Bearing housings are wanted for the two ends of a folding support leg: one at its pivot, one at its ankle.

The leg has two 6 mm side plates with their outer faces 56 mm apart. A 25 mm pin passes through, square to them, held in a fork whose inner faces are 60 mm apart. The pin runs in two dry bushes, one from each end, 28 mm outside and 20 mm deep, each with a flange 35 mm across and 1.5 mm thick.

The pivot carries up to 50 kN, the ankle about 8 kN, and both turn slowly through part of a turn. Mud and water are normal. Each machine has four, so 160 a year.

Both bushes must lie on one line, or the pin binds. A single tube right through the leg does that, where a ring in each side plate would depend on the welding.

It is 56 mm long, flush with the side plates' outer faces. With the two 1.5 mm flanges that makes 59, which leaves 1 mm of play in the fork. The bushes see 50,000 / (2 x 20 x 25) = 50 MPa at the pivot, and the ankle uses the same piece to save a second part.

I start from S355 tube, 45 x 10 mm, cut and faced on the lathe. Its 25 mm bore is opened to 28 after welding, which removes the distortion and leaves an 8.5 mm wall. The 45 mm outside gives the bush's flange a 5 mm margin.

All edges have 1 mm chamfers. Those in the bore lead the bushes in.

CAD program (FreeCAD, mm):

```python
"""Leg boss."""

import FreeCAD as App
import Part
from FreeCAD import Vector

LEAD_IN = 1
LEG_IN = 22
LEG_T = 6
LEG_BOSS_D = 45
LEG_SEAT = 28  # for the composite bushes

d = LEG_BOSS_D
seat = LEG_SEAT
long = 2 * (LEG_IN + LEG_T)

tube = Part.makeCylinder(d / 2, long).cut(Part.makeCylinder(seat / 2, long))
rims = [e for e in tube.Edges if isinstance(e.Curve, Part.Circle)]
result = tube.makeChamfer(LEAD_IN, rims)

Part.show(result)
```
